Inside a towed cedar hull, a cross frame behind the middle has to carry one mounting pad and two ballast rails. One a year.

Datum is the roll axis, with x across the hull. The hull's inside is a V: about 97 mm below datum at the keel, where it is rounded, and 71 mm at x = ±80. It has a keel mortise 24 mm across, 9.6 mm fore and aft and 6 mm deep. The pad, 120 mm wide and 12 mm thick, has its underside at −64 mm. The rails, 40 mm wide and 12 mm thick, are centred on x = ±82 with their undersides at −42 mm. Pad and rails each have a through mortise, 16.2 mm across and 9.2 mm fore and aft.

In a hard landing the pad pulls upwards with about 500 N. Damp makes the cedar swell across its width, and the frame must not split it.

Swelling shapes this piece. A frame fitted from side to side would hold the cedar rigid, so only a foot 160 mm wide follows the V and is glued. Beyond it, two arms rise clear of the hull and reach out to x = ±102 under the rails.

Plywood of 9 mm suits the mortises and doesn't split along a grain. Spread over the foot, 500 N is 500 / (160 × 9) = 0.35 MPa, a light load for the glue.

The top has three seats: the middle at −64 mm for the pad, and one on each arm at −42 mm for a rail. Each seat has a tenon 16 mm wide and 11 mm high, which ends 1 mm below the board's top so that nothing stands proud. A 5 mm tenon drops into the keel and sets the frame's position fore and aft while the glue cures. Its mortise is 8 mm wider than the tenon, so across the hull the V centres the frame.

All of this is one flat outline, so a laser cuts it in one pass, with a gap for glue that grows at the aft face from 0.2 mm near the keel to nearly 0.4 mm at the foot's ends. The cut is square and the hull rises aft, so at the fore face the gap is about 0.4 mm wider, 0.6 to 0.8 mm, and the glue must be one that fills it, such as thickened epoxy.

The model, in FreeCAD:

```python
"""Aft floor, drawn flat: x across the hull, y up from the roll axis, z forward from the floor's aft face.

In the functions for the hull, y runs aft instead. The beam lies along the roll axis, and y along it counts from the pivot, a point on that axis.
"""

import math
import FreeCAD as App
import Part
from FreeCAD import Vector

Z = Vector(0, 0, 1)
SIDES = (-1, 1)
SEAM_Z, SEAM_SLOPE = 25, 2  # the hull's seam over the pivot, and its rise toward the bow
SEAM = App.Placement(Vector(0, 0, SEAM_Z), App.Rotation(Vector(1, 0, 0), -SEAM_SLOPE))
HULL_LINES = [
    (-1140, 4, 3, 2.2, 3.5, -2, -5), (-1100, 36, 20, 2.4, 35, -11, -39), (-1040, 66, 32, 2.7, 64, -27, -77), (-940, 98, 43, 3.0, 95, -53, -113),
    (-835, 122, 51, 3.3, 118, -66, -138), (-640, 152, 61, 3.9, 147, -74, -169), (-450, 172, 66, 4.0, 162, -78, -180), (-250, 182, 68, 4.0, 166, -82, -180),
    (-50, 183, 68, 4.0, 162, -87, -174), (150, 173, 66, 4.0, 149, -92, -165), (350, 148, 59, 3.8, 124, -93, -150), (550, 109, 46, 3.3, 89, -90, -132),
    (750, 60, 27, 2.8, 46, -82, -108), (865, 30, 15, 2.5, 21, -76, -92),
]
STEP_Y, STEP_H = 60, 16  # square planing step
HULL_WALL = 10
BOTTOM_ROOM = (-1070, -950, 630, 790)
BILGE_ROUND, KEEL_ROUND, STEP_BLEND, SKIRT = 20, 0.4, 140, 26  # the hollow's corners; it runs on past the seam by SKIRT
SADDLE_H = 46
MOUNT_T = 6
SOLE_T = 12
SOLE_TOP = -SADDLE_H - MOUNT_T
SOLE_W = 120
FLOOR_YS, FLOOR_T, FLOOR_FOOT, GLUE = (-579, -300, 40, 400, 564), 9, 160, 0.2
TENON_W = 16
TENON_L = 5
BALLAST_W = 40
BALLAST_X = 82
BALLAST_Z = -30


def mirrored(half):
    """A whole outline from its right half."""
    return half + [(-x, y) for x, y in half[::-1] if x]


def hull_row(y):
    """The lines at y, on curves through the rows that never overshoot them."""
    ys = [row[0] for row in HULL_LINES]
    rates = [[(v - u) / (b[0] - a[0]) for u, v in zip(a, b)] for a, b in zip(HULL_LINES, HULL_LINES[1:])]
    slopes = [rates[0], *([2 * p * q / (p + q) if p * q > 0 else 0 for p, q in zip(a, b)] for a, b in zip(rates, rates[1:])), rates[-1]]
    k = min(max(sum(v <= y for v in ys) - 1, 0), len(ys) - 2)
    run = ys[k + 1] - ys[k]
    t = (y - ys[k]) / run
    return [(1 + 2 * t) * (1 - t) ** 2 * a + t * (1 - t) ** 2 * run * p + t * t * (3 - 2 * t) * b + t * t * (t - 1) * run * q
            for a, b, p, q in zip(HULL_LINES[k], HULL_LINES[k + 1], slopes[k], slopes[k + 1])][1:]


def bottom_half(y, rise=0, wall=0):
    """Half of the bottom's section, or of one that lies a wall's thickness inside it: seam, chine and keel. Behind the step, the V is higher by rise."""
    (half, _, _, chine_half, chine, keel), ahead = hull_row(y), hull_row(y + 1)
    lean, deadrise = (chine_half - half) / chine, (chine - keel) / chine_half
    side = half - wall * math.hypot(1, lean, ahead[0] - half)
    keel += rise + wall * math.hypot(1, deadrise, ahead[5] - keel)
    z = (keel + deadrise * side) / (1 - deadrise * lean)
    return [Vector(side, y, 0), Vector(side + lean * z, y, z), Vector(0, y, keel)]


def flipped(point):
    return Vector(-point.x, point.y, point.z)


def fade(y, room):
    """A hollow's share of its full depth: it runs out toward both ends, which stay solid."""
    start, deep, rising, end = room
    return 1 - max((deep - y) / (deep - start), (y - rising) / (end - rising), 0) ** 2


def room_corners(y, wall=HULL_WALL):
    """The corners round which the hollow of the bottom is drawn: top, bilge and keel. Its wall thickens toward the step."""
    t = min(max(1 + (y - STEP_Y) / STEP_BLEND, 0), 1)
    (seam, chine, keel), depth = bottom_half(y, STEP_H * t * t * (3 - 2 * t), wall), fade(y, BOTTOM_ROOM)
    return [seam + (seam - chine).normalize() * SKIRT, *(Vector(p.x, y, p.z + 1 - depth) for p in (seam + (chine - seam) * depth, keel * depth))]


def bezier(*poles):
    curve = Part.BezierCurve()
    curve.setPoles(list(poles))
    return curve.toShape()


def room_section(top, bilge, keel):
    upper, lower, inner = bilge + (top - bilge).normalize() * BILGE_ROUND, bilge + (keel - bilge).normalize() * BILGE_ROUND, keel + (bilge - keel) * KEEL_ROUND
    return Part.Wire([
        *Part.makePolygon([flipped(upper), flipped(top), top, upper]).Edges,
        bezier(upper, bilge, lower),
        Part.makeLine(lower, inner),
        bezier(inner, keel, flipped(inner)),
        Part.makeLine(flipped(inner), flipped(lower)),
        bezier(flipped(lower), flipped(bilge), flipped(upper)),
    ])


def keel_inside(y):
    """The lowest point of the hollow."""
    _, bilge, keel = room_corners(y)
    return keel + Z * ((bilge.z - keel.z) * KEEL_ROUND / 2)


def along_hull(y, z):
    """The hull's y of what lies at y along the beam, and at the hull's z."""
    return (y - z * math.sin(math.radians(SEAM_SLOPE))) / math.cos(math.radians(SEAM_SLOPE))


def floor_foot(y):
    """Where the floor that stands at y along the beam meets the keel, in the hull's frame."""
    return keel_inside(along_hull(y, keel_inside(y).z))


PAD_FLOORS, RAIL_FLOORS = (FLOOR_YS[:2], FLOOR_YS[3:]), FLOOR_YS[1:4]
number = 3

y, faces = FLOOR_YS[number], []
for face in (y - FLOOR_T / 2, y + FLOOR_T / 2):
    faces.append([SEAM.multVec(room_corners(along_hull(face, p.z), HULL_WALL + GLUE)[k]) for k, p in enumerate(room_corners(face))])
corners = [Vector(min(a.x, b.x), max(a.z, b.z), 0) for a, b in zip(*faces)]
keel, sole, rail = SEAM.multVec(floor_foot(y)).z, SOLE_TOP - SOLE_T, BALLAST_Z - SOLE_T
inner, outer, foot = BALLAST_X - BALLAST_W / 2, BALLAST_X + BALLAST_W / 2, FLOOR_FOOT / 2
half = [(foot, keel - 5), (foot, sole + 4), (outer, rail - 8), (outer, rail), (inner, rail), (inner, sole)] if y in RAIL_FLOORS else [(SOLE_W / 2, keel - 5), (SOLE_W / 2, sole)]
tops = [(0, sole)] * any(y in pair for pair in PAD_FLOORS) + [(s * BALLAST_X, rail) for s in SIDES] * (y in RAIL_FLOORS)

room = Part.Face(room_section(*corners)).extrude(Z * FLOOR_T)
points = [Vector(px, py, 0) for px, py in mirrored(half)]
outline = Part.Face(Part.makePolygon(points + points[:1])).extrude(Z * FLOOR_T)
tenons = [Part.makeBox(TENON_W, 2 * TENON_L, FLOOR_T, Vector(-TENON_W / 2, keel - TENON_L, 0))]
for px, py in tops:
    tenons.append(Part.makeBox(TENON_W, SOLE_T - 1, FLOOR_T, Vector(px - TENON_W / 2, py, 0)))

result = room.common(outline).multiFuse(tenons).removeSplitter()
Part.show(result)
```
